A survey boat's sounder leg swings on a friction pivot, which must hold in the stream yet give way when the sounder hits the bottom. This part is both the pivot and the means of setting the friction.

- It passes through a stack on the hanger's face: nylon washer 2.5 mm, leg's lug 10 mm with a 12 mm bore, nylon washer 2.5 mm, steel plate 2 mm, three disc springs (12.2 mm bore) 4.95 mm in all when set.
- Behind that face: 16 mm of aluminium threaded M12 coarse.
- Spring force 2,600 N. Setting takes about 4 N m, once, with the hexagon keys in the boat's kit; taking it out should need only fingers once it is slack.
- The leg's socket sweeps round the pivot from a radius of 28 mm outward, and reaches 16 mm to each side of the lug's middle.
- Salt water. 50 a year.

The lug must turn on a smooth surface, not on a thread. So the screw has a plain shank of 11.94 mm, 20.95 mm long. It passes all but the last 1 mm of the 21.95 mm stack, so it cannot bottom on the hanger before the springs are pressed.

A relief 9.4 mm across and 3 mm wide ends the thread cleanly. It is the weakest section, at 2,600 / 69.4 = 37 MPa. Then come 13 mm of M12, and the tip stays 1 mm inside the 16 mm of metal.

A 20 mm neck presses on the springs. It is 5 mm high, so the knob stands 3.4 mm beyond the socket's side and fingers can get round it. The knob is 34 mm across, well inside the 28 mm radius, and knurled. For setting, a 6 mm hexagon socket is broached 6 mm deep over a drilled pilot.

Stainless 316, turned from bar and blackened, suits salt water. Thread and neck are greased.

The part in CadQuery (millimetres):

```python
"""Clamp screw. The leg turns on its plain shank; its neck bears on the disc springs. Thread and neck are greased, the nylon washers never."""

import math

import cadquery as cq

PITCH = {3: 0.5, 4: 0.7, 8: 1.25, 12: 1.75}  # ISO 261 coarse
LEAD_IN = 0.5
LUG_T = 10
CLAMP_D, CLAMP_SHANK_D, CLAMP_THREAD, CLAMP_KNOB_D, CLAMP_KNOB_H, CLAMP_NECK_D, CLAMP_NECK_H = 12, 11.94, 13, 34, 8, 20, 5
WASHER_T = 2.5
KEY_T = 2
DISC_H = 1.65
DISCS = 3
CLAMP_HEX, CLAMP_HEX_DEPTH, CLAMP_PILOT_D, CLAMP_PILOT_DEPTH = 6, 6, 6.1, 7.5  # for an ISO 2936 key
CLAMP_STACK = LUG_T + 2 * WASHER_T + KEY_T + DISCS * DISC_H
CLAMP_SHANK = CLAMP_STACK - 1  # plain: it carries the whole stack, and stops short of the hanger
CLAMP_RELIEF = (9.4, 3)
CLAMP_L = CLAMP_SHANK + CLAMP_RELIEF[1] + CLAMP_THREAD


def revolved(points):
    """The solid of a profile (radius, z) about the z axis."""
    return cq.Workplane("XZ").polyline(points).close().revolve(360, (0, 0, 0), (0, 1, 0))


def stud(d, length, relief, pitch, base, way):
    """Profile points of a threaded stud with its relief, from its root at z = base out to its tip."""
    neck, width = relief
    tip = 0.75 * pitch
    return [(neck / 2, base), (neck / 2, base + way * width), (d / 2, base + way * width), (d / 2, base + way * (length - tip)), (d / 2 - tip, base + way * length), (0, base + way * length)]


def knob(d, height, neck_d, neck_h):
    """Profile points of a knurled knob on its neck, from the axis round to the bearing face."""
    r, top = d / 2, neck_h + height
    return [(0, top), (r - LEAD_IN, top), (r, top - LEAD_IN), (r, neck_h + LEAD_IN), (r - LEAD_IN, neck_h), (neck_d / 2, neck_h), (neck_d / 2, 0)]


screw = revolved([*knob(CLAMP_KNOB_D, CLAMP_KNOB_H, CLAMP_NECK_D, CLAMP_NECK_H), (CLAMP_SHANK_D / 2, 0), (CLAMP_SHANK_D / 2, -CLAMP_SHANK),
                  *stud(CLAMP_D, CLAMP_L - CLAMP_SHANK, CLAMP_RELIEF, PITCH[CLAMP_D], -CLAMP_SHANK, -1)])
top = cq.Workplane("XY", origin=(0, 0, CLAMP_NECK_H + CLAMP_KNOB_H))
screw = screw.cut(top.circle(CLAMP_PILOT_D / 2).extrude(-CLAMP_PILOT_DEPTH))
screw = screw.cut(cq.Workplane(top.plane).polygon(6, CLAMP_HEX / math.cos(math.pi / 6)).extrude(-CLAMP_HEX_DEPTH))

result = screw
```
